- Covers bare lasers, lenses and bond wires on a circuit board, keeping out dust and fingers; it must not conduct.
- Datum: the front edge of the board's optics window and the board's surface; mm.
- The window is 5.7 long and 7.4 wide. Parts in it rise to 0.94 above the board.
- Bond pads reach 6.9 behind the datum and 4.35 from the centreline.
- Eight fibres, diameter 0.2, leave forwards 0.35 above the board, within ±3.0 of the centreline. They are in place before the lid and need sealing and support.
- Chips begin 8.5 behind the datum. The board is 12.7 wide, and 4.2 is free above it.
- It goes on after alignment; 0 to 70 °C.
- 100,000 a year.

An insulating moulded cap answers this at low cost. I choose flame-retardant PBT with 30% glass, which stays stiff and stable at 70 °C.

The cap is 9.0 x 10.6 mm and 2.0 mm high, with walls and roof of 0.8 mm. That leaves 1.2 mm inside, or 0.26 mm over the tallest optics. Its rear wall stands behind the last bond pads and ends 0.6 mm before the chips.

Since the fibres are already fixed, the front wall has a slit open to the board, 6.4 mm wide and 0.65 mm high, and the lid simply comes down over them. The fibres pass with about 0.2 mm above and 0.25 mm below. Soft glue fills the rest, sealing the slit and supporting the fibres where they leave.

Draft of 2 degrees and a rounded top edge let it leave a two-part mould, which parts at the rim.

The part in CadQuery (millimetres):

```python
"""Optics lid. An insulating cap over optics and bond wires. Its soft glue fills the slit and boots the fibres.

The datum, the front edge of the board's window, lies at x = 40.8 (OPENING_X); x runs back towards the chips.
z = 0 is the board's surface, and the lid rises from it.
"""

import cadquery as cq

DRAFT = 2
FLOOR_R = 0.3
OPENING_X = 40.8
OPENING_HALF = 3.7
RISE = 0.2  # the dies stand proud of the board, so that the fibres clear the window's edge on the thickest one
LID_X, LID_END, LID_HALF, LID_H, LID_WALL, LID_SLIT = 39.7, 48.7, 5.3, 1.8 + RISE, 0.8, 0.45 + RISE


def prism(x0, x1, half, depth, r):
    """A boss or pocket from x0 to x1, which narrows by its draft away from the plane."""
    outline = cq.Sketch().rect(x1 - x0, 2 * half).vertices().fillet(r).reset()
    return (
        cq.Workplane("XY", origin=((x0 + x1) / 2, 0, 0))
        .placeSketch(outline)
        .extrude(depth, taper=DRAFT)
        .faces(">Z")
        .edges()
        .fillet(FLOOR_R)
    )


def lid_room():
    room = prism(LID_X + LID_WALL, LID_END - LID_WALL, LID_HALF - LID_WALL, LID_H - LID_WALL, r=0.4)
    slit = (
        cq.Workplane("XY", origin=((LID_X - 1 + OPENING_X) / 2, 0, 0))
        .rect(OPENING_X - (LID_X - 1), 2 * (OPENING_HALF - 0.5))
        .extrude(LID_SLIT, taper=2 * DRAFT)
    )
    return room.union(slit)


result = prism(LID_X, LID_END, LID_HALF, LID_H, r=1).cut(lid_room())
```
